A clamping rail is a steel tube that presses rubber pads against packs of blocks. The pads wear and are changed with a hex key, so the tube needs solid threads on its front. Datum: the middle of the tube's front face.

- Tube: 850 mm long, 100 mm high, 4 mm wall, 8 mm corner radii. Other pieces butt against its ends, which must stay clear.
- Two pads side by side, each on a steel strip of 420 x 96 x 3 mm, centred 212.5 mm either side of the datum.
- Each strip has three M8 screws, at its middle and 160 mm either side. The outer ones are 12 mm long. The middle one runs on through the tube's wall as a stop.
- Load: up to 48 kN, spread over both strips.
- Rain, grit and knocks; 200 a year.

The tube's 4 mm wall would give an M8 screw only three turns of thread. A bar of 10 mm gives the 12 mm screws seven, after the strip's 3 mm. It is laser-cut from S355, drilled and tapped, and welded to the tube; the threads are chased afterwards.

Six holes go right through, at 52.5, 212.5 and 372.5 mm either side of the middle, so the stop screws can pass on into the tube.

At 42 mm high the bar lies well within the tube's flat and leaves room for fillets along both edges. The strips then overhang it by 27 mm. With 24,000 / (420 x 96) = 0.6 MPa on them, they bend at about 146 MPa, which steel strip takes. The bar is 830 mm long, so its end welds land on the tube's face and leave the ends free. The corners are rounded to 4 mm.

The part in CadQuery (millimetres):

```python
"""Face bar."""

import cadquery as cq

RAIL_L = 850
LONG_PITCH = 160
BAR_T, BAR_H = 10, 42
LONG_AT = [-RAIL_L / 4, RAIL_L / 4]
LONG_HOLES = [-LONG_PITCH, 0, LONG_PITCH]
BAR_HOLES = [middle + x for middle in LONG_AT for x in LONG_HOLES]
BAR_L = RAIL_L - 20
length = BAR_L
thickness = BAR_T
holes = BAR_HOLES

bar = (
    cq.Workplane("XY")
    .box(length, BAR_H, thickness, centered=(True, True, False))
    .edges("|Z")
    .fillet(4)
    .cut(
        cq.Workplane("XY")
        .pushPoints([(x, 0) for x in holes])
        .circle(4)
        .extrude(thickness)
    )
)

result = bar
```
